- Keeps the inner rings of two 6205 bearings apart in the hub of a track idler, and passes the axle nuts' clamping force between them.
- Bearings: bore 25 mm, inner ring 33.6 mm outside, 15 mm wide. Only the inner rings may be touched.
- Hub: the shoulders for the outer rings are 29.8 mm apart, with a 40 mm bore between them. Tightening must not draw the outer rings onto both shoulders, which would load the balls.
- Axle: 24.98 mm, pushed through after bearings and spacer are in the hub.
- Clamping force: about 30 kN.
- Grease and some damp.
- Yearly need: 200.

With shoulders 29.8 mm apart, a spacer 30 mm long stops the second bearing 0.2 mm short of its shoulder. The nuts then squeeze rings and spacer, and the balls stay free.

Steel tube of 38.1 mm outside and 25.4 mm bore is close to what is needed, so only the ends are turned. In the hub's 40 mm bore the tube can sit at most 0.95 mm off centre. A 1 mm lead-in in the bore guides the axle through.

The full 38.1 mm would reach beyond the inner rings. A 2.5 mm chamfer brings each end down to 33.1 mm, inside the inner ring's 33.6. The remaining face, from 27.4 to 33.1 mm, is 271 mm², so 30 kN presses on it with 111 MPa. S235 takes that.

The model, in FreeCAD:

```python
"""Idler spacer."""

import FreeCAD as App
import Part
from FreeCAD import Vector

LEAD_IN = 1
BEARING_W = 15
SPACER_D, SPACER_BORE, SPACER_EDGE = 38.1, 25.4, 2.5  # the hub's land centres it, and its ends touch the inner rings only
IDLER_HUB_W = 60


def turned(points):
    """A half section of (radius, z) points, revolved about z."""
    corners = [Vector(r, 0, z) for r, z in points]
    face = Part.Face(Part.makePolygon(corners + corners[:1]))
    return face.revolve(Vector(0, 0, 0), Vector(0, 0, 1), 360)


def chamfered(d, length, edge):
    return [(d / 2 - edge, 0), (d / 2, edge), (d / 2, length - edge), (d / 2 - edge, length)]


def spacer_profile(hub):
    return chamfered(SPACER_D, hub - 2 * BEARING_W, SPACER_EDGE)


outside = spacer_profile(IDLER_HUB_W)
lead_in = LEAD_IN

r, length = SPACER_BORE / 2, outside[-1][1]
result = turned([*outside, (r + lead_in, length), (r, length - lead_in), (r, lead_in), (r + lead_in, 0)])
Part.show(result)
```
